A vehicle's white aluminium side panel carries a raised white acrylic field, and a dark blue border should show all round it. From the first of four M3 screws, the field's corners lie at (-27, 52), (623, 52), (719, -4), (683, -54), (22, -54) and (-66, -1) mm. The screws stand at 0, 220, 440 and 650 mm along the zero line and pass through 4.2 mm holes in the panel into threads in the field. The border piece lies between the two and carries only their clamping force. It must stand sun, splash and 30 K of warming. Both sides of the vehicle use the same shape, so ten are needed a year.

A full sheet behind the field is simpler than a thin frame: it can't break at narrow corners, and the screws hold it without glue. I cut it by laser from 3 mm acrylic coloured right through, so the edge that shows needs no paint.

The outline follows the field 13 mm outside it, with 6 mm corner radii. Both faces are flat, so one part serves either side.

Acrylic grows about 47 millionths per kelvin more than aluminium. From the middle of the screw row to its end is 325 mm, so 30 K shifts the last hole by 0.46 mm. The screws are threaded into the field, which is acrylic too, and shift with it, so the panel must give them this room: its 4.2 mm holes leave an M3 screw 0.6 mm each way. The sheet has the same holes, so it can also move without cracking when the sun makes it a little warmer than the white field.

The model, in CadQuery:

```python
"""Side trim. The first screw, from which the brief measures, is at (-700, 385)."""

import cadquery as cq

TRIM = ((-734, 450), (-73, 450), (38, 385), (-10, 318), (-682, 318), (-785, 380))
TRIM_T = 3
TRIM_SCREWS, TRIM_HOLE = ((-700, 385), (-480, 385), (-260, 385), (-50, 385)), 4.2  # M3, with room for the acrylic to grow


def make_side_trim():
    return (
        cq.Workplane("XY")
        .polyline(TRIM)
        .close()
        .extrude(TRIM_T)
        .edges("|Z")
        .fillet(6)
        .faces(">Z")
        .workplane(origin=(0, 0, 0))
        .pushPoints(TRIM_SCREWS)
        .hole(TRIM_HOLE)
    )


result = make_side_trim()
```
